A robot's forearm has a motor bay closed by a cast cover with eight M4 screws. This part seals the joint against oil mist and coolant. Datum: the bay's front wall, on the bay's centre line; distances run backward, mm.
- The cover's rim is 3.5 mm wide. Its outer edge lies 63 either side at the wall and 69 at the rear end, 370 back.
- The front has no rim; another seal closes it at the wall and must meet this one.
- Screws at 31, 146, 261 and 356 back, at ±57, ±59, ±60 and ±60. They pass inside the rim; round each, cover and bay have a face about 16 across.
- From 0 to 20 back, ribs fill the bay's inside out to ±53. They have a 1.5 mm fillet along the foot, and a 5.3 mm radius in the corner with the wall.
- The joint closes to 1.3 mm.
- The cover comes off at service.

Oil mist points to nitrile rubber, and a flat joint to sheet, cut on a steel-rule die. I take 1.5 mm sheet, so closing to 1.3 squeezes it 13%. That is enough on two machined faces without bulging between screws.

The shape is a U, open at the front. Its legs stop 0.3 mm short of the wall, where the other seal takes over. The outer edge follows the cover's rim. The band is much wider than the rim, about 12 to 14 mm along the sides, so that the 4.5 mm screw holes lie inside it with at least 3 mm of rubber round each. The screws then keep it from creeping out of the joint. Near the wall the inner edge steps out to ±54.5, 1.5 mm from the ribs, which is just where their foot fillet ends. Over the last 5 mm it slants out to ±59, to clear the radius in the corner.

The part in CadQuery (millimetres):

```python
"""Cover gasket. x runs forward, with the bay's front wall at x = 646; y = 0 is the bay's centre line."""

import cadquery as cq

CLEAR = {3: 3.4, 4: 4.5, 5: 5.5, 6: 6.6, 8: 9, 10: 11, 12: 13.5, 16: 18}


def flipped(points):
    """The same points mirrored in the x axis, in reverse order."""
    return [(p[0], -p[1], *p[2:]) for p in reversed(points)]


def plate(corners, thickness, holes):
    """A plate with corners (x, y, radius) and holes (diameter, points)."""
    piece = cq.Workplane("XY").polyline([(x, y) for x, y, _ in corners]).close().extrude(thickness)
    for x, y, r in corners:
        piece = piece.edges(cq.selectors.NearestToPointSelector((x, y, thickness / 2))).fillet(r)
    for d, points in holes:
        piece = piece.faces(">Z").workplane(origin=(0, 0, 0)).pushPoints(points).hole(d)
    return piece


FORE_WALL = 646
GUSSET_X = 626
GUSSET_Z = 53
SIDE_COVER_HOLES = [(x, side * z) for x, z in ((290, 60), (385, 60), (500, 59), (615, 57)) for side in (-1, 1)]


def both_sides(half):
    return half + flipped(half)


corners = (both_sides([(FORE_WALL - 0.3, 63, 1), (276, 69, 12)])
           + both_sides([(FORE_WALL - 0.3, -59, 1), (FORE_WALL - 5, -GUSSET_Z - 1.5, 3), (GUSSET_X - 2, -GUSSET_Z - 1.5, 2), (GUSSET_X - 6, -51, 2), (284, -54.5, 6)]))
thickness = 1.5

result = plate(corners, thickness, [(CLEAR[4], SIDE_COVER_HOLES)])
```
